Each rear foot of a 1250 kg press is a flat plate that sticks out from the frame's side and takes an anchor bolt. Two ribs per foot are to stiffen it against the side plate.

- Foot: 120 mm wide along the frame, 85 mm out from the side plate, 15.88 mm thick. The anchor's hole is 58 mm out.
- Each rib stands upright on the foot, square to the side plate, with its middle 50 mm to one side of the hole.
- Design load: a quarter of the press's weight, 1250 x 9.81/4 = 3.1 kN, up or down at the anchor.
- On one side of the press a cabinet bracket's lip hangs against the side plate, down to 49 mm above the foot's top.
- The foot is welded to the side plate; both are mild steel.
- Two feet with two ribs each, on 60 presses, make 240 a year.

The anchor's load bends the foot with 3.1 kN x 58 mm = 180 N m. On its own the foot could pass that to the side plate only over its 16 mm thickness, as a pair of forces of 11 kN in the welds. With a rib 44 mm high the joint is 60 mm tall, and the pair falls to 3 kN.

More height is not to be had: the bracket's lip hangs 49 mm above the foot, so 44 mm leaves 5 mm free.

The rib is 81 mm long, which leaves 4 mm of the foot for the weld to run round its end. The slope ends in a toe 8 mm high, because a sharp tip would burn away in welding.

The inner corner is cut off at 45 degrees, 10 mm along each edge. The foot's weld to the side plate fills that corner, and a square rib would ride on the bead, held off its seat by as much as the weld's leg. The cut clears a weld with legs of up to 9 mm.

All four are the same flat piece, laser-cut from 9.53 mm S235. At that thickness the outer face stays 5 mm inside the foot's edge, which is room for a fillet weld.

The model, in CadQuery:

```python
"""Rear gusset, lying flat: x runs out from the side plate, y up from the foot's top."""

import cadquery as cq

PLATE_10 = 9.53
REAR_FOOT = (85, 58, 44)


def gusset(reach, _, high):
    corners = [(10, 0), (reach - 4, 0), (reach - 4, 8), (10, high), (0, high), (0, 10)]  # the inner corner clears the foot's weld
    return cq.Workplane("XY").polyline(corners).close().extrude(PLATE_10)


result = gusset(*REAR_FOOT)
```
